Sideways aim on a rifle rest: a slide carries a stainless M8 × 1 screw, and this part is the fixed thread that the screw pulls against. It also ends the slide's travel.

- Datum: the underside of the aluminium slide base, z = 0, on the axis of a 14 mm through bore.
- The screw's axis runs along y at z = 13.
- The bore's wall ends at z = 8.5. Above that the part stands in a pocket of the slide, 15 mm wide and 38 mm long in y, with round ends and a roof at z = 22.5. The slide must move 12 mm each way before the pocket's ends meet the part.
- Two M3 threads in the underside, at x = ±10.
- With the screw out, the part must come out downward, to free the slide.
- Spokes sweep as near as 13.5 mm below the datum.
- Load along y: 30 N in use, about 1.6 kN when the knob is forced at a stop.
- 300 a year.

A round body with a flange answers both the bore and the downward removal. The flange, 26 mm across and 3 mm thick, seats on the underside and sets the thread's height. Two M3 screws through it hold the part and fix the thread's direction. Their heads stay well clear of the spokes.

The body is 13.95 mm in diameter, a turned fit in the bore, and gives the slide its 12 mm each way. It rises 22 mm, which is 0.5 mm short of the pocket's roof.

The M8 × 1 thread crosses it at z = 13 and leaves 3 mm of metal on either side. There are 11 to 14 mm of thread, ample for 1.6 kN. Phosphor bronze runs on the stainless screw without seizing. The block is turned, then drilled and tapped across.

The model, in CadQuery:

```python
"""Thread block. Screwed into the slide base from below. Its flange sets the thread's height and direction; with it out, the slide comes off."""

import cadquery as cq

CLEAR = {3: 3.4, 4: 4.5, 5: 5.5, 6: 6.6, 8: 8.5, 10: 10.5}
play = 0.05
edge = 0.5
bed_h = 20
lead_drop = 7
lead_m = 8
block_d = 14
block_h = 22
block_flange_d = 26
block_flange_t = 3
block_m, block_screws = 3, [(-10, 0), (10, 0)]
block_hole_z = bed_h - lead_drop

block = (
    cq.Workplane("XY", origin=(0, 0, -block_flange_t))
    .circle(block_flange_d / 2)
    .extrude(block_flange_t)
    .faces("<Z")
    .edges()
    .chamfer(edge)
    .faces(">Z")
    .workplane()
    .circle((block_d - play) / 2)
    .extrude(block_h)
    .faces(">Z")
    .edges()
    .chamfer(edge)
    .faces("<Z")
    .workplane()
    .pushPoints(block_screws)
    .hole(CLEAR[block_m], block_flange_t)
)

lead = (
    cq.Workplane("XZ", origin=(0, block_d, block_hole_z))
    .circle(lead_m / 2)
    .extrude(2 * block_d)
)

result = block.cut(lead)
```
